An air cylinder drives a slide, and their axes may be up to 1 mm apart. This piece joins them without passing on any side force. Measure along the cylinder's axis from the slide's rear face.

Inside the slide is a T-slot from 8 to 20.2 mm deep, 40 mm wide, its floor 14 mm below the axis. The mouth through the 8 mm lip is 18 mm wide. Behind the face, two tails of the slide run back 28 mm, 15 mm to each side of the axis, their tops 10 mm below it.

The piston rod has an M20 x 1.5 thread from 14 to 42 mm behind the face, ending at a shoulder. A 10 mm jam nut goes on it too. The fitter sets the slide's position on this thread, 2 mm either way, and must be able to hold the piece while locking the nut.

Forces are 2.95 kN pushing and 2.7 kN pulling, on every stroke. Four a year.

All the working shapes are round, so I turn it from C45 and blacken it. A button 26 mm across and 12 mm thick sits in the T-slot with 0.2 mm of end play. Its 16 mm stem has 1 mm to spare on each side of the mouth. The stem is the thinnest solid section: 2,950 / 201 = 15 MPa.

The body starts 1 mm behind the slide, so the push goes through the button's end and the piece stays free to float. At 32 mm diameter it is 25 mm wide at the height of the tails' tops, which stand 30 mm apart, so it clears them even when it floats.

It ends at 30 mm. That leaves 12 mm to the rod's shoulder: 10 for the jam nut and 2 for adjustment. The thread is 19 mm deep, enough for the 16 mm of rod inside plus 2 mm more. Two flats, 27 mm across and 10 mm long, take a spanner.

CAD program (CadQuery, mm):

```python
"""Short coupler."""

import math
import cadquery as cq

HEAD = 260  # the head's front face
SLIDE = 138  # front face of the slide, drawn back
BODY_L = 66
COUPLER_D, COUPLER_FLATS = 32, 27
ROD_OUT = 14
BUTTON_D, BUTTON_T, STEM_D, LIP_T = 26, 12, 16, 8
FLOAT = 1
END_FLOAT = 0.2
BUTTON_IN = LIP_T + END_FLOAT + BUTTON_T
COUPLER_EDGE, COUPLER_FLAT_L, COUPLER_SOCKET = 1, 10, 19
JAM_NUT_T, ADJUST = 10, 2
COUPLER_LENGTH = HEAD - ROD_OUT - ADJUST - JAM_NUT_T - SLIDE - BODY_L  # from the slide to the jam nut
ROD_D, ROD_PITCH = 20, 1.5
MOUTH, DRILL_POINT = 0.4, 140
SIDES = (-1, 1)


def half_section(*points):
    """The half section (r, z) of a round piece."""
    return cq.Workplane("XZ").polyline(points).close()


def rod_socket():
    """The room that the tapped hole takes, under z = 0."""
    r, pilot = ROD_D / 2, (ROD_D - ROD_PITCH) / 2
    drill_depth = COUPLER_SOCKET + 2.5 * ROD_PITCH
    point = pilot / math.tan(math.radians(DRILL_POINT / 2))
    return half_section(
        (0, 0), (r + MOUTH, 0), (r, -MOUTH), (r, -COUPLER_SOCKET),
        (pilot, -COUPLER_SOCKET), (pilot, -drill_depth), (0, -drill_depth - point),
    ).revolve(360, (0, 0), (0, 1))


def coupler():
    """z = 0 lies in the slide's rear face."""
    length, r, button, edge = COUPLER_LENGTH, COUPLER_D / 2, BUTTON_D / 2, COUPLER_EDGE
    knob = half_section(
        (0, -BUTTON_IN), (button - edge, -BUTTON_IN), (button, edge - BUTTON_IN), (button, BUTTON_T - BUTTON_IN),
        (STEM_D / 2, BUTTON_T - BUTTON_IN), (STEM_D / 2, FLOAT), (r - edge, FLOAT), (r, FLOAT + edge), (r, length - edge),
        (r - edge, length), (0, length),
    ).revolve(360, (0, 0), (0, 1))
    flats = (
        cq.Workplane("XY", origin=(0, 0, length - COUPLER_FLAT_L))
        .pushPoints([(s * (COUPLER_FLATS + r) / 2, 0) for s in SIDES])
        .rect(r, 3 * r)
        .extrude(COUPLER_FLAT_L + 1)
    )
    return knob.cut(flats).cut(rod_socket().translate((0, 0, length)))


result = coupler()
```
